- Carries the free end of a humanoid's waist pitch axis; the drive sits at the other end.
- Origin on the axis, z up, y fore and aft.
- Ball bearing, 24 mm outside and 5 mm wide, flush with the inner face. Its outer ring is a sliding fit and is bonded in.
- Outside it, an angle sensor's cap, 53 mm across: a 24 mm spigot 3 mm long, and three M3 on a 47 mm circle, the first at the top.
- Front and rear chest walls stand 66 mm apart. Each brings M4 screws at z = -26, 22, 34 and 58, and 4 mm dowels at z = -13 and 46.
- A shelf lies above z = 64; the walls end at z = -32.
- Load: about 700 N, from the trunk's weight, one loaded arm held out and the waist's turning peak. The trunk leans 10° back and 60° forward.
- The seat must line up with the drive 139 mm away.
- One a year.

Alignment decides this part, not strength: 700 N on a 24 x 5 mm seat is only 6 MPa. I mill it from 6061-T6 plate, seat included, rather than trust a laser-cut edge.

The thickness adds up from what sits in the hole: 5 mm of bearing and 3 mm of the cap's spigot make 8 mm. One straight bore serves both, so the cap is centred on the bearing. Both ends of the bore have a lead-in.

The outline is a plain 66 x 96 mm rectangle that fills the space between walls, shelf and lower edge. Both long edges have four M4 threads, 9 mm deep, and two dowel holes. The dowels place the seat; the screws only clamp. Dowel holes 5 mm deep end 6 mm short of the cap's threads, so nothing breaks through.

CAD program (FreeCAD, mm):

```python
"""Idle cheek. Milled; dowels through the chest's front and back line up the seats of the two cheeks.
Drawn lying flat: x runs fore and aft (the brief's y), y runs up (the brief's z), and z = 0 is the outer face."""

import FreeCAD as App
import Part
from FreeCAD import Vector
from math import cos, radians, sin

PITCH = {1.6: 0.35, 2: 0.4, 2.5: 0.45, 3: 0.5, 4: 0.7, 5: 0.8}
LEAD_IN = 0.5
DOWEL_LEAD_IN = 0.3
IDLE_BEARING = (15, 24, 5)
PLATE = 8
IDLE_CAP = dict(m=3, n=3, circle=47, start=90)
CHEST_IN = 33
CHEST_LOW = -32
SHELF_Z = 64
CHEEK_SCREWS = (-26, 22, 34, 58)
CHEEK_DOWELS = (-13, 46)
Z = Vector(0, 0, 1)


def circle(pattern):
    """The points of a bolt circle."""
    turns = [radians(pattern["start"] + 360 * i / pattern["n"]) for i in range(pattern["n"])]
    return [Vector(pattern["circle"] / 2 * cos(t), pattern["circle"] / 2 * sin(t), 0) for t in turns]


def holes(places, d, depth):
    """Each place is a point on a face and the direction into the plate."""
    return [Part.makeCylinder(d / 2, depth, point, inward) for point, inward in places]


def lead_ins(places, d, size):
    return [Part.makeCone(d / 2 + size, d / 2, size, point, inward) for point, inward in places]


def tapped(places, m, depth):
    """Blind threads, with the tap drill's run-out under them."""
    return holes(places, m, depth) + holes(places, m - PITCH[m], depth + 2 * PITCH[m])


def seat(d, thickness):
    """A reamed hole through a plate, with a lead-in on both faces."""
    faces = [(Vector(0, 0, 0), Z), (Vector(0, 0, thickness), -Z)]
    return holes(faces[:1], d, thickness) + lead_ins(faces, d, LEAD_IN)


def dowel_holes(places, d, depth):
    """Reamed, with a lead-in."""
    return holes(places, d, depth) + lead_ins(places, d, DOWEL_LEAD_IN)


def idle_holes(thickness):
    """A plate's seat for an idle bearing, and the threads for its cap."""
    return seat(IDLE_BEARING[1], thickness) + holes([(p, Z) for p in circle(IDLE_CAP)], IDLE_CAP["m"], thickness)


def edge_places(along):
    """On both long edges of a plate that lies between the chest's front and back."""
    return [(Vector(s * CHEST_IN, v, PLATE / 2), Vector(-s, 0, 0)) for s in (-1, 1) for v in along]


def edge_threads(along):
    return tapped(edge_places(along), 4, 9)


def inner_plate(low, high):
    return Part.makeBox(2 * CHEST_IN, high - low, PLATE, Vector(-CHEST_IN, low, 0))


plate = inner_plate(CHEST_LOW, SHELF_Z)
for tool in idle_holes(PLATE) + edge_threads(CHEEK_SCREWS) + dowel_holes(edge_places(CHEEK_DOWELS), 4, 5):
    plate = plate.cut(tool)

result = plate.removeSplitter()
Part.show(result)
```
